Here is the joint between a damper's rod and the crosshead that its mooring line pulls on. Your part connects the two, and also keeps a swivel ball from backing out of the crosshead.

The crosshead's top is z = 0. It has a 10 mm bore on the axis, and in it a 9.9 mm ball centred at z = -9.5, which must stay free. The crosshead is 18 mm wide and 42 mm long here, with M3 threads at x = ±9.5. Springs hook into it outside x = ±16.

The rod is 4.95 mm across, ends at z = -0.5 and is tapped M3. A rubber bumper, 12 mm across, lands on your top face at z = 2. Screw heads there must stay outside the bumper and may stand 3 mm high.

The line pulls 20 N at up to 20°, through the ball's centre. All this is under water. We need five a year.

The side pull is 6.8 N, and 9.5 mm below the joint it makes only 65 N mm. The joint must be square and free of play more than strong.

A 9.95 mm spigot reaches 4 mm into the crosshead's bore and centres it. Its end stops about 0.5 mm above the ball, which stays free but can't leave its seat.

The rod bottoms in a socket 2.5 mm deep. A countersunk M3 screw from the spigot's end draws it home, with its head flush so that it can't touch the ball. Between socket and countersink 1.85 mm of metal remains.

A 2 mm flange puts the top face where the bumper lands. It is 26 mm across, which keeps it clear of the springs' hooks, milled to the crosshead's 18 mm, with two clearance holes at 9.5 mm. A 5.5 mm screw head there clears the bumper by 0.75 mm. The sleeve is turned from 6061 and anodised for its time under water.

CAD program (build123d, mm):

```python
"""Rod sleeve. The rod bottoms in its socket; its spigot centres the crosshead and shuts the ball in, and two screws clock and hold its flange. Its origin is on its top face, 2 mm above the crosshead's top."""

from build123d import *

HANGING = (Align.CENTER, Align.CENTER, Align.MAX)
M3_CLEAR = 3.4
M3_SINK = 6.7
SMALL_LEAD_IN = 0.3
GUIDE_BORE = 5
SLEEVE_FLANGE, SLEEVE_SPIGOT, SLEEVE_SOCKET = 2, 4, 2.5
HEAD_SCREW_R = 9.5
HEAD_BOSS_D = 26
ARM_WIDTH = 18
SEAT_D = 10
SLEEVE_D, SLEEVE_LENGTH = SEAT_D - 0.05, SLEEVE_FLANGE + SLEEVE_SPIGOT
FLIP = Rot(180, 0, 0)
HALF_TURN = [Rot(0, 0, bearing) for bearing in (0, 180)]
HEAD_SCREWS = [turn * Pos(HEAD_SCREW_R, 0) for turn in HALF_TURN]

with BuildPart() as sleeve:
    Cylinder(SLEEVE_D / 2, SLEEVE_LENGTH, align=HANGING)
    chamfer(sleeve.edges().sort_by(Axis.Z)[0], SMALL_LEAD_IN)
    Cylinder(HEAD_BOSS_D / 2, SLEEVE_FLANGE, align=HANGING)
    Box(2 * HEAD_BOSS_D, ARM_WIDTH, SLEEVE_LENGTH, align=HANGING, mode=Mode.INTERSECT)
    CounterSinkHole(GUIDE_BORE / 2, GUIDE_BORE / 2 + SMALL_LEAD_IN, SLEEVE_SOCKET, counter_sink_angle=90)
    with Locations(Pos(0, 0, -SLEEVE_LENGTH) * FLIP):
        CounterSinkHole(M3_CLEAR / 2, M3_SINK / 2, counter_sink_angle=90)
    with Locations(*HEAD_SCREWS):
        Hole(M3_CLEAR / 2)

result = sleeve.part
```
